A mower's blade motor hangs in a round cup through a hole in the sealed chassis floor, and moves up and down. Close the gap between cup and floor. Datum: the floor's top face, on the cup's axis.

- Floor hole: 117 mm across. A ring clamps the seal on the floor, out to 125 mm across, leaving a gap of 1.6 mm.
- Cup: 80 mm across at its underside, widening to 81.6 mm at 75 mm above it. Its underside lies at −25.5 mm at the greatest cutting height. A plate 2 mm below that face clamps the seal there, from 72 mm across outward; a round bead on the plate, 0.4 mm high and 76.5 mm across at its middle, presses into the seal.
- Travel from that position: 50 mm down, and 15 mm up when the deck rides over a stone.
- The deck weighs about 12 N and sinks by its own weight alone, so the seal may hold back only a small part of that.
- Grass juice, grit, hose jets, frost and summer heat.
- 60,000 a year.

The seal's height changes from 10.5 mm to 75.5 mm, so it must unfold rather than stretch. I use nine flanks with a 0.8 mm wall, folded between radii of 42 and 57.6 mm.

Fully down, each flank spans 75.5/9 = 8.4 mm, while it is about 16 mm long, so the rubber bends and hardly stretches. Fully up, 10.5/9 = 1.2 mm remain per flank, still more than the wall. An odd number of flanks takes the wall from the cup's side to the floor's side.

The folds clear the hole by 0.5 mm and the cup by 0.9 mm or more. Both ends are flat lips, 2 mm thick; the ring squeezes the upper one by a fifth, and the plate's bead squeezes the lower one as much, 0.4 of 2 mm.

EPDM stays soft in frost and stands sun and water. I estimate 3 N to reach the lowest position, a quarter of the deck's weight. That is still to be tested.

The part in CadQuery (millimetres):

```python
"""Bellows, at the greatest cutting height. z runs up the cup's axis; the floor's top face is at z = 126."""

import math
import cadquery as cq

THIN = 2.5
SHIELD_Z = 96
PLATEAU_Z = 126
BELLOWS_R, BELLOWS_FLANKS, BELLOWS_WALL, BELLOWS_TURN, BELLOWS_LIP, BELLOWS_RIM_R = (42, 57.6), 9, 0.8, 0.9, 2, 62.5  # an estimated 3 N stretch it to the lowest cut; the deck weighs 12 N


def inset(corners, by):
    """The counterclockwise outline (x, y, corner radius), moved inward."""
    spots = [cq.Vector(x, y, 0) for x, y, _ in corners]
    moved = []
    for k, spot in enumerate(spots):
        come, go = (spot - spots[k - 1]).normalized(), (spots[(k + 1) % len(spots)] - spot).normalized()
        spot = spot + cq.Vector(0, 0, 1).cross(come + go) * (by / (1 + come.dot(go)))
        radius = corners[k][2]
        moved.append((spot.x, spot.y, radius and max(radius - by * math.copysign(1, come.cross(go).z), 0.3)))
    return moved


def spun(profile):
    """A profile (radius, z, corner radius) revolved about z; its first corner is sharp."""
    spots = [cq.Vector(x, z, 0) for x, z, _ in profile]
    sketch = cq.Workplane("XZ").moveTo(*profile[0][:2])
    for k in range(1, len(spots)):
        spot, radius = spots[k], profile[k][2]
        if not radius:
            sketch = sketch.lineTo(spot.x, spot.y)
            continue
        back, on = (spots[k - 1] - spot).normalized(), (spots[(k + 1) % len(spots)] - spot).normalized()
        half = back.getAngle(on) / 2
        leg = radius / math.tan(half)
        start, end = spot + back * leg, spot + on * leg
        middle = spot + (back + on).normalized() * (radius / math.sin(half) - radius)
        sketch = sketch.lineTo(start.x, start.y).threePointArc((middle.x, middle.y), (end.x, end.y))
    return sketch.close().revolve(360, (0, 0), (0, 1))


def bellows_folds():
    """The corners of the middle line of the bellows' wall, from the cup's foot to the floor."""
    low, high = SHIELD_Z + THIN + BELLOWS_LIP, PLATEAU_Z
    pitch, corners = (high - low) / BELLOWS_FLANKS, []
    for k in range(BELLOWS_FLANKS):
        corners += [(BELLOWS_R[k % 2], low + k * pitch + BELLOWS_TURN, BELLOWS_WALL), (BELLOWS_R[1 - k % 2], low + (k + 1) * pitch - BELLOWS_TURN, BELLOWS_WALL)]
    return [(BELLOWS_R[0], low - BELLOWS_LIP / 2, 0), *corners, (BELLOWS_R[1], high + BELLOWS_LIP / 2, 0)]


folds, low, half, (inner, outer) = bellows_folds(), SHIELD_Z + THIN, BELLOWS_WALL / 2, BELLOWS_R
inside, outside = (inset([*folds, (0, folds[-1][1], 0), (0, folds[0][1], 0)], by)[:-2] for by in (half, -half))

foot = cq.Workplane("XY", origin=(0, 0, low)).circle(inner + half).circle(36).extrude(BELLOWS_LIP)
rim = cq.Workplane("XY", origin=(0, 0, PLATEAU_Z)).circle(BELLOWS_RIM_R).circle(outer - half).extrude(BELLOWS_LIP)
bellows = spun(outside + inside[::-1]).union(foot).union(rim)

result = bellows
```
